Behind the work area of a benchtop soldering robot, between its two columns, is an opening that must be closed against hands and flying solder.

- Datum: x from the machine's middle; y = 0 at the columns' rear face, positive to the rear; z = 0 on the deck.
- Columns: inner faces at x = ±340, with M4 threads at y = -13, z = 109, 220 and 331, screwed from between the columns.
- Beam overhead: underside at z = 371.
- Two covers run through at deck level, x = ±75 to ±197, up to z = 24.
- A 6 mm air hose runs through on the deck beside the left cover, x = -207 to -214, up to z = 7.5.
- Moving tables come back to y = -30 within x = ±240. At least 25 mm must stay free behind them.
- Load: its own weight and a leaning hand.
- Quantity: 200 a year.

The finger gap settles where the sheet can stand: its front face must lie behind y = -5. I put the wall flush with the columns' rear face, in 1.5 mm steel, so its front is at y = -1.5 and 28.5 mm stays free.

One laser-cut blank with two folds does the job. The side flanges reach 19 mm forward along the columns and take three M4 screws each, which go in from the open work area. They also stiffen the upright edges. The tables never come near them, since the flanges lie at the columns.

The panel is 679 mm wide, 0.5 mm clear at each column, and 370.5 mm high, 0.5 mm short of the beam. A gap of 0.2 mm would be too little: powder coat takes about 0.08 mm of it, and folding holds such a width to about ±0.5 mm, so the widest panels would be 0.26 mm too wide to go in. At 679 mm the widest still have 0.34 mm to spare. Slotted shims fill the gaps between flanges and columns at the screws. Without them the screws would draw the flanges out and bow the sheet forward by about 4.5 mm in the middle (0.5 / 19 × 679 / 4), which would leave only 24 mm behind the tables.

Two notches, from x = ±73 to ±199 and 26 mm high, pass over the covers with 2 mm above and beside them. That keeps out fingers and all but the smallest solder balls. Notches from x = ±64 to ±220 would clear the air hose too, but would leave 11 and 23 mm open beside each cover, where solder balls, and a finger at the wider gap, could get through. So the hose has a notch of its own at the deck, from x = -205 to -215 and 9 mm high, which clears it by at least 1 mm. Powder coat protects the steel from flux.

The model, in OpenSCAD:

```openscad
// Back panel. Stands on the deck between the columns; y = 0 is its rear face.

$fn = 96;

eps = 0.01;
CLEAR_M4 = 4.5;  // ISO 273
THIN = 1.5;
BASE_HALF = 340;
DECK = 140;
PANEL_GAP = 0.5;  // at each column, for powder coat and folding; shims fill it at the screws
COLUMN_D = 110;
COLUMN_Y = 200;
COLUMN_REAR = COLUMN_Y + COLUMN_D / 2;
BEAM_Z = 560;
BEAM_HALF = 49;
BEAM_LOW = BEAM_Z - BEAM_HALF;
PANEL_HALF = BASE_HALF - PANEL_GAP;
PANEL_FLANGE = 19;
PANEL_SCREW_Y = 242;
PANEL_SCREW_Z = [249, 360, 471];
NOTCH_X = [73, 199];
NOTCH_TOP = 166;
HOSE_NOTCH_X = [-215, -205];  // for the air hose on the deck
HOSE_NOTCH_H = 9;

module rounded(half, top, r) {
    low = -2 * PANEL_FLANGE;
    offset(r = r) offset(delta = -r)
        translate([-half, low])
            square([2 * half, top - low]);
}

// The section of the folded sheet, open towards -y.
module bent(t, radius) {
    intersection() {
        difference() {
            rounded(PANEL_HALF, 0, radius + t);
            rounded(PANEL_HALF - t, -t, radius);
        }
        translate([-PANEL_HALF - 1, -PANEL_FLANGE])
            square([2 * PANEL_HALF + 2, PANEL_FLANGE + 1]);
    }
}

// A notch through the sheet, open at the deck.
module notch(x, h) {
    translate([x[0], -THIN - eps, -eps])
        cube([x[1] - x[0], THIN + 2 * eps, h + eps]);
}

difference() {
    linear_extrude(height = BEAM_LOW - DECK - 0.5)
        bent(THIN, THIN);

    for (s = [0, 1]) mirror([s, 0, 0]) {
        notch(NOTCH_X, NOTCH_TOP - DECK);
        for (z = PANEL_SCREW_Z)
            translate([PANEL_HALF - THIN / 2, PANEL_SCREW_Y - COLUMN_REAR, z - DECK])
                rotate([0, 90, 0])
                    cylinder(d = CLEAR_M4, h = THIN + 2 * eps, center = true);
    }
    notch(HOSE_NOTCH_X, HOSE_NOTCH_H);
}
```
